At the discharge end of each screen deck, the arched cloth leaves an opening above the last cross beam. Undersize stone, below 15 mm on the finest deck, would slip through it onto the lip and spoil the oversize. Please close it.

Measure y from the deck's centreline and z from its row of tension bolts, in mm. The beam's top is at z -59.9 and is flat for 36 mm along the screen. The cloth's underside is at z -23.1 from y -150 to 150, falls to -33.6 at ±450 and to -51.0 at ±699. Ledges on the side walls reach in to y ±700. Four lengthwise bars end against the uphill face, at y ±150 and ±450, and the lip plate begins directly behind.

The cloth must go on resting on its rubber cappings, not on steel. Everything shakes at 16 Hz and about 4.3 g, in wet grit. There are three decks a machine and 40 machines a year.

The finest cloth passes 15 mm stone, so the opening has to shrink to far less than that without the steel touching the cloth. I fill it with one upright plate and leave 1 mm under the cloth and 1 mm at each ledge.

The plate is 1398 mm long. Its top follows the cloth in five straight runs: 36 mm high and level across the middle, 25 mm at ±450, and 8 mm at the ends. A laser cuts that outline from flat S235 with no tooling, which suits 120 a year.

It is 6.35 mm thick and stands well within the beam's 36 mm flat, so there is room for a weld at its foot. It holds up no cloth and only turns back stone. The four lengthwise bars end against it and back it from the uphill side.

The model, in build123d:

```python
"""Crown bar. Stands on the lip's beam between the ledges, so that no undersize slips onto the lip."""

import math
from build123d import *

def cos(degrees):
    return math.cos(math.radians(degrees))


def tan(degrees):
    return math.tan(math.radians(degrees))


INNER = 1500  # between the side plates
LEDGE_Z = -52
LEDGE_W = 50
LIP_T = 7.94
LIP_UNDER = LEDGE_Z - LIP_T
BAR_Y = (150, 450)
CROWN_BAR_T, CROWN_BAR_GAP = 6.35, 1  # shuts the space between a panel's crown and the lip
HOOK_T = 6.35
BEND_R = 8
CROWN = 2  # the cloth's bend over each camber bar, by which its tension holds it down
TAKE_UP = 22
HOOK_R = BEND_R + HOOK_T
HOOK_Y, HOOK_Z = INNER / 2 - TAKE_UP - HOOK_R, LEDGE_Z + HOOK_R  # centre of the hook's bend
EDGE_Z = HOOK_Z - HOOK_R / cos(2 * CROWN)


def underside(y):
    """Height of a panel's underside at y, in its deck's frame."""
    return EDGE_Z + (HOOK_Y - max(abs(y), BAR_Y[1])) * tan(2 * CROWN) + (BAR_Y[1] - min(max(abs(y), BAR_Y[0]), BAR_Y[1])) * tan(CROWN)


end = INNER / 2 - LEDGE_W - CROWN_BAR_GAP
half = [(end, LIP_UNDER), *[(y, underside(y) - CROWN_BAR_GAP) for y in (end, *BAR_Y[::-1])]]
with BuildPart() as part:
    with BuildSketch(Plane.YZ):
        Polygon(*half, *[(-y, z) for y, z in half[::-1]], align=None)
    extrude(amount=-CROWN_BAR_T)

result = part.part
```
